Lower body of an indoor robot base, 80 kg laden; 100 a year. Heights are from the floor, radii from the upright axis, in mm.

- **Top:** a hexagonal ring (the band), 532 across flats, seats at 187; M5 screws at radius 290, every 60° from 0°. A 4 mm dowel and an M4 screw set it at 210° and at 330°, 249 out, 18 and 30 to the side away from the pivot.
- **Wheels:** at 90, 210 and 330°; 152.4 × 62, mid-plane at 264, axle at 76, rising 20.
- **Arms:** 32 thick from radius 199, on 10 mm M8 shoulder screws at height 83, 104 beside the axle (anticlockwise at 210°, else clockwise).
- **Damper caps:** 60 × 42, seated at 180, radius 215, 60 towards the pivot; 1,300 N upward.
- **Motors:** 42 across, height 117, inward to radius 47; sealed 16 mm sockets at radius 21. A plate closes their space at 69.
- **Inside, dry:** battery 140 × 74 × 154, entering at 150°, under a sheet hood on four M4 screws; five boards up to 150 × 124.
- **Hatch:** 184 × 94 with a foam seal, at 150°, height 120, closing the battery's opening; two M4 thumb screws 164 apart. A sealed 16 mm fuse holder sits beside it, at height 150.
- **Dock plate:** 140 × 40 at 270°, height 174.

One piece must hold three wheel modules in line and keep mop water off the boards. At 100 a year I sand cast it in A356: a pattern is affordable, and lugs and bosses come with the casting. Walls are 5 mm with 1.5° draft, and faces to be milled get 2 mm of stock.

The motors lie in tunnels that open downward, 82 mm wide at the mouth with a roof at 166 mm, so they stay outside the dry space. The three sockets and the damper caps close the openings in that roof.

Each pivot sits in a fork milled 32.2 mm wide. Its inner lug is about 13.5 mm thick at the M8 thread. That thread runs right through into the dry space, so the screw goes in with thread lock all round, which also seals it. Under each damper cap the roof thickens to 14 mm, because the damper lifts the cap against two M5 screws: 1,300 / 2 = 650 N each from the spring, and more once the bump rubber is met.

The battery enters through a 146 × 80 mm opening and slides on two cast runners. Round bosses carry the boards.

The part in build123d (millimetres):

```python
"""Tub."""

import functools
import math
from build123d import *

FLAT, CORNER_R = 266, 50
CORNERS = (0, 60, 120, 180, 240, 300)
FRONT, REAR = 270, 90
TUB_BOTTOM = 69
TUB_TOP = 187
WALL, DRAFT, STOCK, CAST_R = 5, 1.5, 2, 3  # of the sand castings
TUB_FLAT = 263
TUB_FLOOR = TUB_BOTTOM + WALL
CORNER_SCREW_R, COLUMN_R = 290, 6.5
CORNER_THREAD = 15
BOSS_THREAD = 7
CLEAR = {2: 2.4, 3: 3.4, 4: 4.5, 5: 5.5, 6: 6.6, 8: 8.5}
PITCH = {2: 0.4, 3: 0.5, 4: 0.7, 5: 0.8, 6: 1, 8: 1.25}
MODULES = {"left": (210, 1), "rear": (REAR, -1), "right": (330, -1)}
ARCH_R, ARCH_Z, ARCH_BACK = 88, 89, 224
RELIEF_END, RELIEF_TOP, RELIEF_R, RELIEF_BACK = 124, 95, 20, 237.5  # the way to the pivot screw
TUNNEL_HALF, TUNNEL_TOP = 41, 166
CHAMBER_BACK, CHAMBER_FRONT, CHAMBER_END = 181, 235, 91  # room for the damper
LUG_BACK, LUG_END, LUG_TOP = 185, 127, 104  # the block that holds the pivot
FORK_END, FORK_TOP, FORK_R, FORK_PLAY = 122, 96.5, 6.5, 0.1  # the fork's roof stops the arm at the pivot's height
FORK_LEAD, PIVOT_MOUTH, PIVOT_SINK = 1, RELIEF_BACK + 1, 13  # lead-ins for the arm and its screw
CAP_SEAT, CAP_HOLE, CAP_SCREW = 180, 35, 23
BULKHEAD_R = 21
BULKHEAD_SEAT = 169
BULKHEAD_SINK = 22
BULKHEAD_PAD = 80
BULKHEAD_TOP = 172
BELLY_SCREW = (162, 58)
BELLY_INNER = 68
BELLY_BOSS = 82
STATION_R, STATION_HALF, STATION_DOWEL, STATION_SCREW = 249, 7, 18, 30  # a dowel and a screw over each front arch set the band
DOWEL_HOLE = 4.4
DOWEL_HOLE_DEPTH = 7.5
BAND_THREAD = 9
SOCKET_HOLE = 16.5
DOCK_Z = 174
DOCK_H = 40
APRON_HALF = 79
APRON_BOTTOM = 153
APRON_T = 2
CONTACT_X, PLUNGER_X, CONTACT_Y, DOCK_SCREW = 30, 48, -5, (65, 9)
DOCK_PORT = 15
DOCK_NOTCH = (20, 9)
BATTERY_BAY = 150
SEAT_Z, BOSS_D, RUNNER_T, RUNNER_FROM, RUNNER_TO = 81, 10, 45, 120, 248
RAMP_FOOT = 76
RAMP_ANGLE = 20
HATCH_Z = 120
HATCH_OPENING = (146, 80)
HATCH_SCREW = 82
HATCH_LUG = 14
THUMB_SINK = 6.5
FUSE_AT = (108, 30)  # beside the hatch
HOOD_SCREWS = [(r, t) for r in (130, 228) for t in (-82, 82)]
BOARD_INSET = 4
CONTROLLER_Z = 178
DRIVE_BOARD, DRIVE_BAY, DRIVE_R = (128, 48), 30, (122, 172, 222)
POWER_BOARD, POWER_R, POWER_PROP = (150, 124), 172, (-4, -15)
CONTROL_BOARD, CONTROL_R = (110, 64), 118
WHEEL_D = 152.4
AXLE_Z = WHEEL_D / 2
ARM_R = 200
ARM_T = 30
PIVOT = (104, 7)
PIVOT_D = 10
BUSH_FLANGE = 1
PIVOT_SHOULDER = 40
DAMPER_X = 60
CAP_SIZE = (60, 42)
CAP_R = 8
DAMPER_R = ARM_R + ARM_T / 2
UP, DOWN = (Align.CENTER, Align.CENTER, Align.MIN), (Align.CENTER, Align.CENTER, Align.MAX)


def tan(angle):
    return math.tan(math.radians(angle))


def polar(radius, angle, t=0):
    c, s = math.cos(math.radians(angle)), math.sin(math.radians(angle))
    return radius * c - t * s, radius * s + t * c


def facing(bearing, r, t=0, z=0):
    """An upright plane that looks outward along a bearing: x across, y up."""
    return Plane((*polar(r, bearing, t), z), x_dir=(*polar(1, bearing + 90), 0), z_dir=(*polar(1, bearing), 0))


def board_holes(size):
    return [(sx * (size[0] / 2 - BOARD_INSET), sy * (size[1] / 2 - BOARD_INSET)) for sx in (-1, 1) for sy in (-1, 1)]


def spot(place, *point):
    return tuple(round(v, 3) for v in (place * Pos(*point)).position)


BAY = Rot(0, 0, BATTERY_BAY)
HATCH = Location(facing(BATTERY_BAY, TUB_FLAT - (TUB_TOP + STOCK - HATCH_Z) * tan(DRAFT), 0, HATCH_Z)) * Rot(DRAFT, 0, 0)
THUMBS, FUSE = [HATCH * Pos(s * HATCH_SCREW, 0) for s in (-1, 1)], HATCH * Pos(*FUSE_AT)
DOCK = Location(facing(FRONT, FLAT, 0, DOCK_Z))
DRIVES = [Rot(0, 0, DRIVE_BAY) * Pos(r, 0, SEAT_Z) * Rot(0, 0, -90) for r in DRIVE_R]
POWER = Rot(0, 0, FRONT) * Pos(POWER_R, 0, SEAT_Z) * Rot(0, 0, -90)
CONTROL = Rot(0, 0, MODULES["left"][0]) * Pos(CONTROL_R, 0, CONTROLLER_Z)
POWER_HOLES = [*board_holes(POWER_BOARD), POWER_PROP]
BOARD_SEATS = [spot(p, *h) for p, holes in [*((d, board_holes(DRIVE_BOARD)) for d in DRIVES), (POWER, POWER_HOLES), (CONTROL, board_holes(CONTROL_BOARD))] for h in holes]
HOOD_SEATS = [spot(BAY, r, t, SEAT_Z) for r, t in HOOD_SCREWS]
CORNER_SCREWS = [polar(CORNER_SCREW_R, a) for a in CORNERS]
STATIONS = [(bearing, -hand) for bearing, hand in (MODULES["left"], MODULES["right"])]
BAND_DOWELS, BAND_SCREWS = ([polar(STATION_R, bearing, side * t) for bearing, side in STATIONS] for t in (STATION_DOWEL, STATION_SCREW))
BULKHEADS = [polar(BULKHEAD_R, bearing) for bearing, _ in MODULES.values()]
BELLY_SCREWS = [p for bearing, _ in MODULES.values() for p in (polar(BELLY_SCREW[0], bearing, -BELLY_SCREW[1]), polar(BELLY_SCREW[0], bearing, BELLY_SCREW[1]), polar(BELLY_INNER, bearing + 60))]
FORK_IN, FORK_OUT = ARM_R - BUSH_FLANGE - FORK_PLAY, ARM_R + ARM_T + BUSH_FLANGE + FORK_PLAY
FORKS = [Location(facing(bearing, FORK_IN, hand * PIVOT[0], AXLE_Z + PIVOT[1])) for bearing, hand in MODULES.values()]
CAPS = [Rot(0, 0, bearing) * Pos(DAMPER_R, hand * DAMPER_X, CAP_SEAT) * Rot(0, 0, -90) for bearing, hand in MODULES.values()]


def turned(*profile):
    """A round piece from its half section of (radius, z)."""
    with BuildPart() as piece:
        with BuildSketch(Plane.XZ):
            Polygon(*profile, align=None)
        revolve(axis=Axis.Z)
    return piece.part


def tapped_depth(d, thread):
    """How deep the tap drill's full diameter goes under a blind thread."""
    return thread + 3 * PITCH[d]


def tapped(d, thread):
    """What a blind tapped hole takes away, down from z = 0."""
    core, depth = (d - PITCH[d]) / 2, tapped_depth(d, thread)
    return turned((0, 0), (d / 2, 0), (d / 2, -thread), (core, -thread), (core, -depth), (0, -depth - core / tan(59)))


def drilled(d, depth, mouth):
    """What a blind hole with a lead-in takes away, down from z = 0."""
    return turned((0, 0), (mouth / 2, 0), (d / 2, (d - mouth) / 2), (d / 2, -depth), (0, -depth - d / 2 / tan(59)))


def countersink(mouth):
    return turned((0, 0), (mouth / 2, 0), (0, -mouth / 2))


def hexagon(flat):
    """The body's plan, `flat` from the centre to each side."""
    with BuildSketch() as plan:
        RegularPolygon(flat, 6, major_radius=False)
        fillet(plan.vertices(), CORNER_R - FLAT + flat)
    return plan.sketch


def drafted(plan, start, end, angle=DRAFT, edge=0):
    """A plan drawn from one height to another, narrowing by its draft, with the far edge rounded."""
    with BuildPart() as block:
        extrude(Pos(0, 0, start) * plan, amount=abs(end - start), dir=(0, 0, 1 if end > start else -1), taper=angle)
        if edge:
            fillet(block.faces().sort_by(Axis.Z)[-1 if end > start else 0].edges(), edge)
    return block.part


def oblong(x0, x1, y0, y1, radius):
    with BuildSketch() as plan:
        with Locations(((x0 + x1) / 2, (y0 + y1) / 2)):
            RectangleRounded(abs(x1 - x0), abs(y1 - y0), radius)
    return plan.sketch


def cast_boss(d, floor, top, angle=4, root=2):
    """A round boss that stands on a floor, with a fillet at its root."""
    foot = d / 2 + (top - floor) * tan(angle)
    with BuildPart() as boss:
        with BuildSketch(Plane.XZ) as section:
            Polygon((0, floor - 1), (foot + root + 1, floor - 1), (foot + root + 1, floor), (foot, floor), (d / 2, top), (0, top), align=None)
            fillet(section.vertices().sort_by_distance((foot, floor))[0], root)
        revolve(axis=Axis.Z)
    return boss.part


def tunnel_plan(grow):
    """The three motor tunnels with their damper chambers."""
    corners = []
    for bearing, hand in sorted(MODULES.values()):
        half, back, front, end = TUNNEL_HALF + grow, CHAMBER_BACK - grow, CHAMBER_FRONT + grow, CHAMBER_END + grow
        side = [(front, -half), (front, end), (back, end), (back, half)]
        side = side if hand > 0 else [(r, -t) for r, t in reversed(side)]
        corners += [polar(r, bearing, t) for r, t in [*side, (half / tan(60), half)]]
    inside = [k % 5 == 4 or math.hypot(*p) < CHAMBER_BACK + 10 for k, p in enumerate(corners)]
    with BuildSketch() as plan:
        Polygon(*corners, align=None)
        for corner, hollow in zip(corners, inside):
            fillet(plan.vertices().sort_by_distance(corner)[0], 12 - grow if hollow else 8 + grow)
    return plan.sketch


def well_barrel(section, back, edge):
    """A section across the axle, run outward from a drafted back wall."""
    with BuildPart() as barrel:
        extrude(Plane.YZ.offset(back - 10) * section, amount=FLAT + 30 - back, dir=(1, 0, 0))
        split(bisect_by=Plane((back, 0, TUB_BOTTOM), z_dir=(1, 0, -tan(DRAFT))))
        fillet([e for e in barrel.faces().sort_by(Axis.X)[0].edges() if e.center().Z > TUB_BOTTOM - 9], edge)
    return barrel.part


def arch_section(grow):
    radius, low = ARCH_R + grow, TUB_BOTTOM - 10
    x, z = polar(radius, DRAFT)
    foot = x + (ARCH_Z + z - low) * tan(DRAFT)
    with BuildSketch() as section:
        with BuildLine():
            ThreePointArc((x, ARCH_Z + z), (0, ARCH_Z + radius), (-x, ARCH_Z + z))
            Polyline((-x, ARCH_Z + z), (-foot, low), (foot, low), (x, ARCH_Z + z))
        make_face()
    return section.sketch


def relief_section(hand, grow):
    top, end, low = RELIEF_TOP + grow, RELIEF_END + grow, TUB_BOTTOM - 10
    with BuildSketch() as section:
        Polygon(*[(hand * t, z) for t, z in ((40, low), (end + 1, low), (end, top), (42, top))][::hand], align=None)
        fillet(section.vertices().sort_by_distance((hand * end, top))[0], RELIEF_R + grow)
        fillet(section.vertices().sort_by_distance((hand * 42, top))[0], 10)
    return section.sketch


def fork_plan(hand, stock=0):
    return oblong(FORK_IN + stock, FORK_OUT - stock, hand * (CHAMBER_END - 20), hand * (FORK_END - stock), FORK_R - min(stock, 0))


def cap_pad(hand):
    return oblong(DAMPER_R - CAP_SIZE[1] / 2 - 1, DAMPER_R + CAP_SIZE[1] / 2 + 1, hand * (DAMPER_X - CAP_SIZE[0] / 2 - 1), hand * (DAMPER_X + CAP_SIZE[0] / 2 + 1), CAP_R)


def station_plan(bearing, side, end=STATION_SCREW):
    """A lug on the inside of the rim, for the band's dowel and screw."""
    return Rot(0, 0, bearing) * oblong(STATION_R - STATION_HALF, TUB_FLAT - 1, side * (STATION_DOWEL - STATION_HALF), side * (end + STATION_HALF), 4)


def battery_runner(side):
    with BuildPart() as runner:
        add(drafted(oblong(RUNNER_FROM, RUNNER_TO, side * RUNNER_T - 2.2, side * RUNNER_T + 2.2, 1.5), TUB_FLOOR - 1, SEAT_Z + STOCK, 2))
        split(bisect_by=Plane((RUNNER_TO, 0, RAMP_FOOT), z_dir=(tan(RAMP_ANGLE), 0, 1)), keep=Keep.BOTTOM)
    return runner.part


def hatch_opening():
    with BuildPart() as opening:
        with BuildSketch(Plane(HATCH).offset(-WALL - 3)):
            RectangleRounded(*HATCH_OPENING, 4)
        extrude(amount=WALL + 6)
    return opening.part


def in_each_module(feature):
    """A feature of the wheel wells, turned to each of them, in its hand."""
    return [Rot(0, 0, bearing) * feature(hand) for bearing, hand in MODULES.values()]


@functools.cache
def tub_room():
    """The inside of the tub as cast: what its walls, humps and bosses leave."""
    top, low = TUB_TOP + STOCK, TUB_BOTTOM - 1
    with BuildPart() as humps:
        add(drafted(tunnel_plan(WALL), low, TUNNEL_TOP + WALL, edge=CAST_R + WALL))
        with Locations((0, 0, TUB_FLOOR)):
            Box(3 * FLAT, 3 * FLAT, 2 * WALL, align=DOWN)
        fillet(humps.faces().filter_by(Plane.XY).group_by(Axis.Z)[1][0].inner_wires()[0].edges(), CAST_R)
    with BuildPart() as room:
        add(drafted(hexagon(TUB_FLAT - WALL), top, TUB_FLOOR, edge=CAST_R))
        add(humps.part, mode=Mode.SUBTRACT)
        add(in_each_module(lambda hand: well_barrel(arch_section(WALL), ARCH_BACK - WALL, CAST_R + WALL)), mode=Mode.SUBTRACT)
        add(in_each_module(lambda hand: well_barrel(relief_section(hand, WALL), RELIEF_BACK - WALL, CAST_R)), mode=Mode.SUBTRACT)
        add(in_each_module(lambda hand: drafted(oblong(LUG_BACK, RELIEF_BACK + 2, hand * CHAMBER_END / 2, hand * LUG_END, 9), low, LUG_TOP, edge=CAST_R + 2)), mode=Mode.SUBTRACT)
        add(in_each_module(lambda hand: drafted(cap_pad(hand), TUNNEL_TOP - 6, CAP_SEAT + STOCK)), mode=Mode.SUBTRACT)
        bosses = [Pos(x, y) * cast_boss(BOSS_D, TUB_FLOOR if z == SEAT_Z else TUNNEL_TOP + WALL, z + STOCK) for x, y, z in BOARD_SEATS + HOOD_SEATS]
        columns = [Pos(x, y) * cast_boss(2 * COLUMN_R, TUB_FLOOR - 1, top + 1, DRAFT, 0.5) for x, y in CORNER_SCREWS]
        bosses += [Pos(x, y) * cast_boss(BOSS_D, TUB_FLOOR, BELLY_BOSS) for x, y in BELLY_SCREWS]
        lugs = [BAY * drafted(oblong(TUB_FLAT - HATCH_LUG - 3, TUB_FLAT, side * HATCH_SCREW - 6.5, side * HATCH_SCREW + 6.5, 4), TUB_FLOOR - 1, HATCH_Z + 8) for side in (-1, 1)]
        lugs += [drafted(station_plan(*station), TUNNEL_TOP, top + 1) for station in STATIONS]
        runners = [BAY * battery_runner(side) for side in (-1, 1)]
        add([cast_boss(BULKHEAD_PAD, TUNNEL_TOP + WALL, BULKHEAD_TOP + STOCK), *bosses, *columns, *lugs, *runners], mode=Mode.SUBTRACT)
    return room.part


@functools.cache
def tub_body():
    """The outside of the tub as cast, solid, with the wheel wells and motor tunnels that open below."""
    top, low = TUB_TOP + STOCK, TUB_BOTTOM - 1
    with BuildPart() as body:
        add(drafted(hexagon(TUB_FLAT), top, TUB_BOTTOM, edge=CAST_R))
        add(in_each_module(lambda hand: well_barrel(arch_section(0), ARCH_BACK, CAST_R)), mode=Mode.SUBTRACT)
        add(in_each_module(lambda hand: well_barrel(relief_section(hand, 0), RELIEF_BACK, CAST_R)), mode=Mode.SUBTRACT)
        walls = [body.faces().sort_by_distance((*polar(FLAT, bearing), TUB_TOP))[0] for bearing, _ in MODULES.values()]
        fillet([e for wall in walls for e in wall.edges() if e.bounding_box().max.Z < TUB_TOP and e.center().Z > TUB_BOTTOM + CAST_R + 1], CAST_R)  # the arches' lips
        add(drafted(oblong(-APRON_HALF, APRON_HALF, APRON_T - FLAT - STOCK - 0.6, -TUB_FLAT + 3, 2), top, APRON_BOTTOM))
        add(drafted(tunnel_plan(0), low, TUNNEL_TOP, edge=CAST_R), mode=Mode.SUBTRACT)
        add(in_each_module(lambda hand: drafted(fork_plan(hand, STOCK), low, FORK_TOP - STOCK)), mode=Mode.SUBTRACT)
    return body.part


def dock_ports():
    """The holes behind the dock plate, as (x, y, diameter)."""
    return [*((s * x, CONTACT_Y, DOCK_PORT) for s in (-1, 1) for x in (CONTACT_X, PLUNGER_X)), *((s * DOCK_SCREW[0], DOCK_SCREW[1], 4) for s in (-1, 1))]


with BuildPart() as tub:
    add(tub_body())
    add(tub_room(), mode=Mode.SUBTRACT)
    add(hatch_opening(), mode=Mode.SUBTRACT)
    with Locations((0, 0, TUB_TOP)):
        Box(3 * FLAT, 3 * FLAT, 10, align=UP, mode=Mode.SUBTRACT)
    with BuildSketch(facing(FRONT, FLAT - APRON_T, 0, DOCK_Z)):
        Rectangle(3 * APRON_HALF, 2 * DOCK_H)
    extrude(amount=10, mode=Mode.SUBTRACT)
    with Locations(*BOARD_SEATS, *HOOD_SEATS):
        Cylinder(BOSS_D / 2 + 1, STOCK + 1, align=UP, mode=Mode.SUBTRACT)
    with Locations(*[BAY * Pos((RUNNER_FROM + RUNNER_TO) / 2, side * RUNNER_T, SEAT_Z) for side in (-1, 1)]):
        Box(RUNNER_TO - RUNNER_FROM + 2, 8, STOCK + 1, align=UP, mode=Mode.SUBTRACT)
    with Locations(*BOARD_SEATS):
        add(tapped(3, BOSS_THREAD), mode=Mode.SUBTRACT)
    with Locations(*HOOD_SEATS):
        add(tapped(4, BOSS_THREAD), mode=Mode.SUBTRACT)
    with Locations(*[(x, y, TUB_TOP) for x, y in CORNER_SCREWS]):
        add(tapped(5, CORNER_THREAD), mode=Mode.SUBTRACT)
    with Locations(*[(x, y, TUB_TOP) for x, y in BAND_SCREWS]):
        add(tapped(4, BAND_THREAD), mode=Mode.SUBTRACT)
    with Locations(*[(x, y, TUB_TOP) for x, y in BAND_DOWELS]):
        add(drilled(DOWEL_HOLE, DOWEL_HOLE_DEPTH, DOWEL_HOLE + 1), mode=Mode.SUBTRACT)
    with Locations(*[Location((x, y, TUB_BOTTOM), (180, 0, 0)) for x, y in BELLY_SCREWS]):
        add(tapped(4, BOSS_THREAD + 1), mode=Mode.SUBTRACT)
    with Locations((0, 0, BULKHEAD_TOP)):
        Cylinder(BULKHEAD_PAD / 2 + 1, STOCK + 1, align=UP, mode=Mode.SUBTRACT)
    with Locations(*[(x, y, BULKHEAD_TOP) for x, y in BULKHEADS]):
        CounterBoreHole(SOCKET_HOLE / 2, BULKHEAD_SINK / 2, BULKHEAD_TOP - BULKHEAD_SEAT, WALL + 2)
    add(in_each_module(lambda hand: drafted(fork_plan(hand, -FORK_LEAD), TUB_BOTTOM, TUB_BOTTOM + FORK_LEAD + 1, 45)), mode=Mode.SUBTRACT)
    add(in_each_module(lambda hand: drafted(fork_plan(hand), TUB_BOTTOM - 1, FORK_TOP, 0)) + in_each_module(lambda hand: drafted(cap_pad(hand), CAP_SEAT, CAP_SEAT + STOCK + 1, 0)), mode=Mode.SUBTRACT)
    for d, across in ((CAP_HOLE, [0]), (5, [-CAP_SCREW, CAP_SCREW])):
        with Locations(*[cap * Pos(x, 0) for cap in CAPS for x in across]):
            Hole(d / 2, CAP_SEAT - TUNNEL_TOP + 1)
    with Locations(*FORKS):
        Cylinder((PIVOT_D + 0.03) / 2, PIVOT_SHOULDER, align=UP, mode=Mode.SUBTRACT)
        Cylinder(4, FORK_IN - LUG_BACK + 2, align=DOWN, mode=Mode.SUBTRACT)
        with Locations((0, 0, PIVOT_MOUTH - FORK_IN)):
            add(countersink(PIVOT_SINK), mode=Mode.SUBTRACT)
    add([DOCK * Pos(x, y) * Cylinder(d / 2, 12, align=DOWN, mode=Mode.PRIVATE) for x, y, d in dock_ports()], mode=Mode.SUBTRACT)
    with Locations(DOCK * Pos(0, TUB_TOP - DOCK_Z)):
        Box(DOCK_NOTCH[0], 2 * DOCK_NOTCH[1], 12, align=DOWN, mode=Mode.SUBTRACT)
    with Locations(*THUMBS):
        Cylinder(CLEAR[4] / 2, THUMB_SINK, align=DOWN, mode=Mode.SUBTRACT)
        Cylinder(2, HATCH_LUG + 3, align=DOWN, mode=Mode.SUBTRACT)
    with Locations(FUSE):
        Cylinder(SOCKET_HOLE / 2, 2 * WALL + 2, mode=Mode.SUBTRACT)

result = tub.part
```
